- Job: the seat between a palletizing robot's cast base and the welded frame that carries it.
- Datum: centre of the part, X and Y along its sides.
- Above: a flat foot, 550 x 500 mm, held by four M20 bolts from above at (±225, ±200). Two 12 mm pins locate it at (230, -125) and (-240, 110). The foot is hollow inside a 450 mm circle round (-25, 0). A connector box, 236 mm wide, carries its flat underside on to X = 369.
- Below: a frame 680 mm square. Its corner gussets have 17.5 mm holes at (222, 160) and (160, 222), repeated every 90°, and a 24 mm hole under each M20 bolt for its tip.
- Load: 510 kg, with 7 kN m of tilting and 4.4 kN m of twist at the drives' peaks.
- Condensation collects inside the hollow foot and must get out.
- The frame is not flat after welding.
- 150 a year.

The robot needs a flat seat, and a welded frame can't give one. So this is a separate S235 plate, 690 mm square, plasma-cut from 25 mm stock and faced on the mill before it meets the frame. Shims then take up the frame's error. The connector box stands 24 mm over the plate's edge and needs no support there.

The seat is milled to 23 mm. A 200 mm square island stays at full height in the middle, where the foot is hollow. Eight 6.6 mm holes in it take the screws that hold the plate on the mill, so no clamp stands on the seat and all of it is faced in one set-up.

The four M20 holes are tapped right through. Tilting puts about 7,000 / (0.4 × 2) = 8.8 kN on a bolt, little for 23 mm of thread. Eight M16 threads take screws from below through the gussets, which leaves the top clear. The pin holes are reamed 12 mm deep. A 12 mm hole at (-160, 0) drains the foot.

CAD program (CadQuery, mm):

```python
"""Pedestal top."""

import math
import cadquery as cq

CLEARANCE = {3: 3.4, 4: 4.5, 5: 5.5, 6: 6.6, 8: 9, 10: 11, 12: 13.5, 16: 17.5, 20: 22}
POINT = math.tan(math.radians(20))

PEDESTAL_X = 25  # this part's centre, from the robot's waist axis, where BASE_BOLTS and BASE_DOWELS have their origin
FOOT_L = 550
FOOT_W = 500
FOOT_R = 50
BASE_BOLTS = [(PEDESTAL_X + i * (FOOT_L / 2 - FOOT_R), j * (FOOT_W / 2 - FOOT_R)) for i in (-1, 1) for j in (-1, 1)]
BASE_DOWELS = [(255, -125), (-215, 110)]
DOWEL_D = 12
DOWEL_DEPTH = 12
TOP_SIDE = 690
TOP_T = 23
TOP_PLATE_T, TOP_ISLAND = 25, 200  # under the base's hollow an island is left, with the holes that hold the plate on the mill
TOP_THREADS = [(x - PEDESTAL_X, y) for x, y in BASE_BOLTS]
TOP_DOWELS = [(x - PEDESTAL_X, y) for x, y in BASE_DOWELS]
TOP_WEEP = [(-160, 0)]  # lets condensation out of the base
GUSSET_HOLES = [(222, 160), (160, 222)]
FRAME_THREADS = [(i * x, j * y) for i in (-1, 1) for j in (-1, 1) for x, y in GUSSET_HOLES]

top = (
    cq.Workplane("XY")
    .rect(TOP_SIDE, TOP_SIDE)
    .extrude(TOP_T)
    .edges("|Z")
    .fillet(4)
    .union(cq.Workplane("XY").rect(TOP_ISLAND, TOP_ISLAND).extrude(TOP_PLATE_T))
)

top = (
    top.faces(">Z")
    .workplane(origin=(0, 0, 0))
    .pushPoints(TOP_THREADS)
    .hole(20)
    .pushPoints(FRAME_THREADS)
    .hole(16)
    .polarArray((TOP_ISLAND - 30) / 2, 0, 360, 8)
    .hole(CLEARANCE[6])
    .pushPoints(TOP_WEEP)
    .hole(12)
)

# reamed hole, with the drill that goes first
pilot, deep = DOWEL_D - 0.25, DOWEL_DEPTH + 0.5
dowel_hole = (
    cq.Workplane("XZ")
    .polyline([
        (0, 0),
        (DOWEL_D / 2, 0),
        (DOWEL_D / 2, -DOWEL_DEPTH),
        (pilot / 2, -DOWEL_DEPTH),
        (pilot / 2, -deep),
        (0, -deep - POINT * pilot / 2),
    ])
    .close()
    .revolve(360, (0, 0, 0), (0, 1, 0))
)
for x, y in TOP_DOWELS:
    top = top.cut(dowel_hole.translate((x, y, TOP_T)))

result = top
```
